- Lower deck of a quadcopter frame; it also feeds 54 A at 14.8 V from the battery to four speed controllers, one beside each arm.
- Datum: frame centre, y forward. Arms lie at 45°, 135°, 225° and 315°.
- Each arm stands on top, with M2.5 screws at radius 65, 10 mm either side of its centre line. Its locating lip starts at radius 70.6, is 24.6 wide there and widens outward.
- A leg head is clamped beneath by the same screws.
- Four rail hangers, 20 × 5.5 mm, sit below at (±30, ±66). Each has a 4 mm peg, 1.4 high, and 2.5 mm screws 7.1 either side in x.
- XT60 plug, pins 7.2 apart, at one end.
- Each arm loads the plate in its plane with 77 N at full thrust, and with up to 206 N in a level landing (55 N up at a foot 149.5 mm from the centre; the plates' middles are 22.6 mm apart).
- Owners strap and tie electronics and leads to it.
- 20,000 a year, used outdoors.

The plate must carry both load and current, so it is circuit-board laminate: FR4, 1.6 mm over copper and solder mask, drilled and routed. Arm loads stay in its plane. The landing governs: 206 N over two screws is 103 N on 2.5 × 1.33 mm of bare laminate, about 31 MPa, which FR4 bears easily.

The outline follows the neighbours. Four diagonal edges, straight for about 23 mm at radius 70.4, drop between the arms' lips with about 0.2 mm to spare. Ears out to x ±41 and y ±71 carry the hangers. A tab at each end brings the length to 199.5 mm; the shorter one takes the XT60 holes and slots for a T plug.

Screw holes are 2.9 mm, the medium fit for M2.5. Peg holes are 4.4 mm, so the pegs place the hangers before the screws go in. A second set of hanger holes lies at y ±24.5.

Six slots, 29 to 41 mm long, take straps. Two windows and a 13.5 mm hole pass leads.

Bare laminate can't feed the controllers, so both faces carry copper, plus above and minus below. It is 105 µm thick, because all 54 A from a plug must pass between the rear hangers and round a window, and on the lower face past the plus pins as well. That leaves 23.7 mm of width: 2.5 mm², 22 A/mm². Copper of 70 µm would have 1.7 mm² there, and 33 A/mm². Only close round a plug's pin is the way narrower, and solder thickens it there.

The battery's plus pad is on the upper face and its minus pad on the lower, 10.5 × 6 mm each. The pair of 5.5 mm pads beside each arm is shared out likewise. The copper stays out of a 7 mm circle round every screw hole, or a steel screw could short the battery, and 1 mm back from every edge and slot.

The plugs' holes are plated through, so a pin soldered on either face reaches its own copper. On the other face it has a ring 0.5 mm wide, and the copper there stops 1 mm short of the ring. Solder mask covers the copper except at the pads and rings.

CAD program (build123d, mm):

```python
"""Lower plate."""

import functools
from math import cos, radians, sin
from build123d import *

ARM_ANGLES = (45, 135, 225, 315)
PLATE = 1.6  # over copper and solder mask
CLEAR_D = 2.9  # ISO 273 medium
LEG_SCREWS = ((65, 10), (65, -10))
LOWER_OUTLINE = ((28, -96.5, 4), (28, -71, 3), (41, -71, 2), (41, -58.5, 2), (59, -40.5, 3),
                 (59, 40.5, 3), (41, 58.5, 2), (41, 71, 2), (28.7, 71, 3), (28.7, 103, 3))  # x, y, corner radius
LOWER_WINDOW, LOWER_WINDOW_Y = (21.5, 14), 46.7
STRAP_SLOTS = (((0, 0), 39, 3.2), ((9, 0), 29, 3.2), ((-9, 0), 29, 3.2),
               ((0, 79), 38.5, 3.4), ((17.3, 77.8), 41, 4), ((-17.3, 77.8), 41, 4))  # middle, length, width
LEAD_HOLE, LEAD_HOLE_D = (-45, 0), 13.5
HANGER_Y, SPARE_HANGER_Y, HANGER_SCREW_X, PEG_HOLE_D = 66, 24.5, 7.1, 4.4
ACCESSORY_HOLES = (*((s * x, y) for s in (1, -1) for x in (31.4, 56.5) for y in (-11.3, 16.2)), (-30.2, 0))
XT60_HOLES, XT60_D = ((9, -74.2), (9, -81.4)), 4.5  # XT60 plug, 7.2 mm pitch; plus, minus
T_PLUG_SLOTS = (((-9.5, -74), (6, 2)), ((-9.5, -80.2), (2, 4.6)))  # T plug; plus, minus
RAIL_PITCH = 60

# Copper: plus on the upper face, minus on the lower
COPPER, MASK = 0.105, 0.03
COPPER_OUTLINE = ((26, -94.5), (26, -70), (19.2, -70), (19.2, -62), (39.5, -62), (39.5, -58.5),
                  (57.5, -40.5), (57.5, 40.5), (39.5, 58.5), (39.5, 62))  # leaves the hangers' seats and the long tab bare
COPPER_GAP, SCREW_ROOM = 1, 7  # to edges and the other pole; circle round a steel screw
RING = 0.5  # copper round a plug's pin on the other pole's face
BATTERY_PADS, BATTERY_PAD = ((45.7, 14.7), (45.7, -12.2)), (10.5, 6)  # plus, minus
ESC_PADS, ESC_PAD_D = ((27, 40.7), (44.4, 30.4)), 5.5  # plus, minus; a pair beside each arm


def turned(point, angle):
    x, y, a = *point, radians(angle)
    return x * cos(a) - y * sin(a), x * sin(a) + y * cos(a)


def at_each_arm(points):
    return [turned(p, a) for a in ARM_ANGLES for p in points]


def nearest(sketch, point):
    return sketch.vertices().sort_by_distance((*point, 0))[0]


@functools.cache
def lower_plate_outline():
    """What the router cuts of the lower plate."""
    corners = [*LOWER_OUTLINE, *[(-x, y, r) for x, y, r in reversed(LOWER_OUTLINE)]]
    with BuildSketch() as plate:
        Polygon(*[(x, y) for x, y, _ in corners], align=None)
        for x, y, r in corners:
            fillet(nearest(plate, (x, y)), r)
        with Locations((0, LOWER_WINDOW_Y), (0, -LOWER_WINDOW_Y)):
            RectangleRounded(*LOWER_WINDOW, 3.5, mode=Mode.SUBTRACT)
        for middle, length, width in STRAP_SLOTS:
            with Locations(middle):
                SlotOverall(length, width, rotation=90, mode=Mode.SUBTRACT)
        with Locations(LEAD_HOLE):
            Circle(LEAD_HOLE_D / 2, mode=Mode.SUBTRACT)
    return plate.sketch


HANGER_ROWS = [(sx * RAIL_PITCH / 2, sy * y) for sx in (1, -1) for sy in (1, -1) for y in (HANGER_Y, SPARE_HANGER_Y)]
LOWER_HOLES = [*[(p, CLEAR_D) for p in (*at_each_arm(LEG_SCREWS), *ACCESSORY_HOLES)],
               *[((x + s * HANGER_SCREW_X, y), CLEAR_D) for x, y in HANGER_ROWS for s in (1, -1)],
               *[(p, PEG_HOLE_D) for p in HANGER_ROWS]]


def plug_holes(pole, grow):
    """The plugs' holes of one pole (0 plus, 1 minus), grown all round."""
    point, (w, h) = T_PLUG_SLOTS[pole]
    with BuildSketch() as holes:
        with Locations(XT60_HOLES[pole]):
            Circle(XT60_D / 2 + grow)
        with Locations(point):
            SlotOverall(max(w, h) + 2 * grow, min(w, h) + 2 * grow, rotation=90 * (h > w))
    return holes.sketch


def copper_outline(pole):
    """The copper of one pole's face, and the rings round the other pole's pins."""
    room, rings = plug_holes(1 - pole, RING + COPPER_GAP), plug_holes(1 - pole, RING)
    with BuildSketch() as copper:
        Polygon(*COPPER_OUTLINE, *[(-x, y) for x, y in reversed(COPPER_OUTLINE)], align=None)
        with Locations((0, LOWER_WINDOW_Y), (0, -LOWER_WINDOW_Y)):
            RectangleRounded(*[side + 2 * COPPER_GAP for side in LOWER_WINDOW], 3.5 + COPPER_GAP, mode=Mode.SUBTRACT)
        for middle, length, width in STRAP_SLOTS:
            with Locations(middle):
                SlotOverall(length + 2 * COPPER_GAP, width + 2 * COPPER_GAP, rotation=90, mode=Mode.SUBTRACT)
        with Locations(LEAD_HOLE):
            Circle(LEAD_HOLE_D / 2 + COPPER_GAP, mode=Mode.SUBTRACT)
        for point, d in LOWER_HOLES:
            with Locations(point):
                Circle(SCREW_ROOM / 2 if d == CLEAR_D else d / 2 + COPPER_GAP, mode=Mode.SUBTRACT)
        add(room, mode=Mode.SUBTRACT)
        add(rings)
    return copper.sketch


def mask_openings(pole):
    """What the solder mask leaves bare on one pole's face."""
    rings = [plug_holes(p, RING + 0.1) for p in (0, 1)]
    x, y = ESC_PADS[pole]
    with BuildSketch() as openings:
        with Locations(BATTERY_PADS[pole]):
            Rectangle(*BATTERY_PAD)
        with Locations(*[(sx * x, sy * y) for sx in (1, -1) for sy in (1, -1)]):
            Circle(ESC_PAD_D / 2)
        add(rings)
    return openings.sketch


# Height of each face, the way into the plate, its copper and its bare pads
FACES = [(PLATE, -1, copper_outline(0), mask_openings(0)), (0, 1, copper_outline(1), mask_openings(1))]

with BuildPart() as plate:
    extrude(lower_plate_outline(), PLATE, dir=(0, 0, 1))
    with BuildSketch():
        for point, d in LOWER_HOLES:
            with Locations(point):
                Circle(d / 2)
        with Locations(*XT60_HOLES):
            Circle(XT60_D / 2)
        for point, (w, h) in T_PLUG_SLOTS:
            with Locations(point):
                SlotOverall(max(w, h), min(w, h), rotation=90 * (h > w))
    extrude(amount=PLATE, mode=Mode.SUBTRACT)
    # Copper and mask are drawn as one with the laminate: the face lies lower where there is no copper, and at the pads
    for z, inward, copper, openings in FACES:
        with BuildSketch(Plane.XY.offset(z)):
            Rectangle(250, 250)
            add(copper, mode=Mode.SUBTRACT)
        extrude(amount=inward * COPPER, mode=Mode.SUBTRACT)
        with BuildSketch(Plane.XY.offset(z)):
            add(openings)
        extrude(amount=inward * MASK, mode=Mode.SUBTRACT)

result = plate.part
```
